A robot's slim neck stands on two upright steel tubes, which sway too much fore and aft. Each tube gets one stiffener on its inner face.

Datum: top of the foot plate on the tube's centre line; y rearward.
- The tube is 16 mm deep (y = ±8), plumb to height 175, then bends back on an 800 mm radius, and from height 269 leans 6.7 degrees.
- The foot plate, of mild steel, reaches from y = -38 to 20.
- Behind the tube's centre line the cover's inside lies at 39.8 mm at height 97, 26 at 212, 14.9 at 372, 10.9 at 512 and 10.3 at 662.
- A hand opening begins at height 679.
- Cross ties, 20 mm high, are welded between the two stiffeners at heights 212, 357, 502 and 647.
- A switch 21 mm wide must fit between the stiffeners.
- 4,000 a year.

Bending stiffness grows with the cube of depth, so the material belongs in the space that the cover leaves behind the tube. A flat plate of 3 mm S235, laser-cut and stitch-welded to the tube, fills it with no bends and no tooling.

Its rear edge follows the cover, with rounded corners 36 mm behind the centre line at height 97, 22 at 212, 12.5 at 372, 8.5 at 512 and 8 at 662. That leaves 1.2 to 4.6 mm for tolerances. The least is near height 280, where the edge runs straight and the cover curves in; it is enough if the welding jig sets the ties, to which the cover is screwed, within 0.3 mm of their place on plate and tube: that leaves 0.9 mm for cutting and moulding, and the ribs inside the cover, which clear the tubes by only 0.35 mm, stay free. At height 212 the rounding fills the hollow corner by 1.3 mm, so the plate is 31.3 mm deep and has 3 × 31.3³ / 12 = 7,670 mm⁴ by itself, against about 2,560 for the tube.

The front edge runs along the tube's front and spreads forward at the bottom, so the plate stands on 50 mm of the foot plate, where the moment is greatest. It ends 17 mm below the hand opening. Being flat against the tubes, the pair leaves 53 mm between them for ties and switch.

The part in FreeCAD (millimetres):

```python
"""Neck web. Stitch-welded along a rail's inner face, as deep as the neck's flare allows.

Drawn flat: X points to the rear and Y up, from the floor under the wheels' axle. The brief's datum lies at X = 10, Y = 78.
"""

import math
import FreeCAD as App
import Part
from FreeCAD import Vector

PLATE_T = 2
MAT_T = 1  # rubber mat under the floor plate (PLATE_T) of the charging dock, on which the robot stands
PLATE_Z = MAT_T + PLATE_T  # the top of the dock's floor plate
WHEEL_D = 152
WHEEL_SINK = 1  # the parked wheels sit so deep in the dock's floor plate
TREAD_Z = PLATE_Z - WHEEL_SINK
AXLE_Z = TREAD_Z + WHEEL_D / 2
AXLE_FLATS = 10
SHELF_Z = AXLE_Z - AXLE_FLATS / 2
NECK_Z0 = 175
NECK_Y, KNEE_Z, KNEE_R, LEAN = 10, 300, 800, 6.7  # it rises plumb, and leans back from the knee
RAIL_D = 16
FOOT_T = 5
FOOT_Y = (-28, 30)
STEEL_T = 3
NECK_WEB_ROWS = [(175, 36, 60), (290, 22, 400), (450, 12.5, 1200), (590, 8.5, 1200), (740, 8, 3)]  # height, depth behind the centre line, corner radius


def tan(degrees):
    return math.tan(math.radians(degrees))


def outline(corners):
    """A closed wire through corners (x, y) or (x, y, radius)."""
    marks = []
    for before, corner, after in zip(corners[-1:] + corners[:-1], corners, corners[1:] + corners[:1]):
        p, r = Vector(corner[0], corner[1], 0), corner[2] if len(corner) > 2 else 0
        a = (Vector(before[0], before[1], 0) - p).normalize()
        b = (Vector(after[0], after[1], 0) - p).normalize()
        half = math.acos(a.dot(b)) / 2
        if r:
            reach = r / math.tan(half)
            marks.append([p + a * reach, p + (a + b).normalize() * (r / math.sin(half) - r), p + b * reach])
        else:
            marks.append([p])
    edges = []
    for mark, following in zip(marks, marks[1:] + marks[:1]):
        if len(mark) == 3:
            edges.append(Part.Arc(*mark).toShape())
        if (mark[-1] - following[0]).Length > 1e-6:
            edges.append(Part.makeLine(mark[-1], following[0]))
    return Part.Wire(edges)


def neck_y(z):
    """The neck's centre line."""
    tangent = KNEE_R * tan(LEAN / 2)
    rise = z - KNEE_Z + tangent
    if rise > KNEE_R * math.sin(math.radians(LEAN)):
        return NECK_Y + (z - KNEE_Z) * tan(LEAN)
    return NECK_Y + KNEE_R - math.sqrt(KNEE_R**2 - max(rise, 0) ** 2)


def neck_line(offset, z0, z1):
    """Corners (y, z) of a line that runs offset behind the neck's centre line."""
    shift = offset / math.cos(math.radians(LEAN))
    return [(NECK_Y + offset, z0), (NECK_Y + offset, KNEE_Z - offset * tan(LEAN / 2), KNEE_R - offset), (neck_y(z1) + shift, z1)]


RAIL_Z = SHELF_Z + FOOT_T

front = neck_line(-RAIL_D / 2, NECK_Z0 - 15, NECK_WEB_ROWS[-1][0])
behind = [(neck_y(z) + depth, z, r) for z, depth, r in NECK_WEB_ROWS]
profile = outline([(FOOT_Y[0] + 4, RAIL_Z), (FOOT_Y[1] - 4, RAIL_Z), *behind, (*front[2], 3), front[1], (*front[0], 60)])
web = Part.Face(profile).extrude(Vector(0, 0, STEEL_T))

result = web
Part.show(result)
```
